Please design the piece that narrows the mortar's way from the auger barrel into a fixed feed tube, and from which the nozzle's swivel unit hangs. Six a year.

Zero is the top face of the swivel housing, heights upward. The housing has a 124.98 mm bore, is 165 mm across and takes four M6 screws on a 146 mm circle at 25, 155, 235 and 305 degrees. An 8 mm motor plate with a 125.2 mm hole lies on it, clamped by the same screws. The barrel, a 114.3 mm tube with a 102 mm bore inside its liner, ends at 38 mm. The feed tube is 65 mm outside with a 56 mm passage. Its top is at 12 mm, it must run true with the housing, and it is replaced when worn. Around it, inside the housing, turns the nozzle's sleeve, 90 mm across, with its top at -5 mm.

About 20 kg hangs below. Abrasive mortar, daily washing.

Two things must be concentric here: the feed tube and the swivel housing. Turning the piece from solid 304 round bar lets both seats be cut in one chucking; hollow bar of this diameter has too wide a bore for the 56 mm passage.

The feed tube's seat is 64.94 mm in diameter and 16 mm deep, from 12 mm down to -4 mm. Its 0.06 mm of interference holds the tube, yet it can be pulled out when worn. Around it a 124.9 mm pilot passes through the motor plate and 4 mm into the housing's bore, which leaves 1 mm to the turning sleeve.

The passage narrows from 102 to 56 mm between 38 and 14 mm, at about 44 degrees to the axis, and meets the tube without a step. A 165 mm flange, 10 mm thick, takes the four screws in 6.6 mm holes. The 114.3 mm neck above matches the barrel for a butt weld and leaves nearly 11 mm beside the screw heads.

The part in CadQuery (millimetres):

```python
"""Outlet funnel. Welded to the barrel, it funnels the mortar into the feed tube; its pilot centres the swivel housing on that tube."""

import math
import cadquery as cq

CLEAR = {3: 3.2, 4: 4.5, 5: 5.5, 6: 6.6, 8: 9, 10: 11, 12: 13.5, 16: 17.5, 20: 24}
BARREL_D = 114.3
LINER_BORE = 102
MOTOR_PLATE_T = 8
SWIVEL_D = 165
SWIVEL_PCD = 146
SWIVEL_SCREW_ANGLES = (25, 155, 235, 305)
OUTLET_H, OUTLET_FLANGE_T, OUTLET_PILOT, PASSAGE = 30, 10, (124.9, -4), 56
FEED_D, FEED_Z, FEED_FIT = 65, (-165, 12), 0.06  # the feed tube takes the mortar past belt and bearings


def circle_of(pcd, angles=(45, 135, 225, 315)):
    return [(pcd / 2 * math.cos(math.radians(a)), pcd / 2 * math.sin(math.radians(a))) for a in angles]


SWIVEL_SCREWS = circle_of(SWIVEL_PCD, SWIVEL_SCREW_ANGLES)


def outlet_lines():
    """(radius, z) outside and inside, each from the top down; z = 0 is the motor plate's underside."""
    top, flange, (pilot, foot), seat = MOTOR_PLATE_T + OUTLET_H, MOTOR_PLATE_T + OUTLET_FLANGE_T, OUTLET_PILOT, (FEED_D - FEED_FIT) / 2
    outside = [(BARREL_D / 2, top), (BARREL_D / 2, flange), (SWIVEL_D / 2 - 1, flange), (SWIVEL_D / 2, flange - 1), (SWIVEL_D / 2, MOTOR_PLATE_T),
               (pilot / 2, MOTOR_PLATE_T), (pilot / 2, foot + 0.5), (pilot / 2 - 0.5, foot)]
    inside = [(LINER_BORE / 2, top), (PASSAGE / 2, FEED_Z[1] + 2), (PASSAGE / 2, FEED_Z[1]), (seat, FEED_Z[1]), (seat, foot + 1), (seat + 0.5, foot)]
    return outside, inside


outside, inside = outlet_lines()
outlet = (
    cq.Workplane("XZ")
    .polyline(inside + outside[::-1])
    .close()
    .revolve(360, (0, 0), (0, 1))
    .copyWorkplane(cq.Workplane("XY", origin=(0, 0, MOTOR_PLATE_T + OUTLET_FLANGE_T)))
    .pushPoints(SWIVEL_SCREWS)
    .hole(CLEAR[6])
)

result = outlet
```
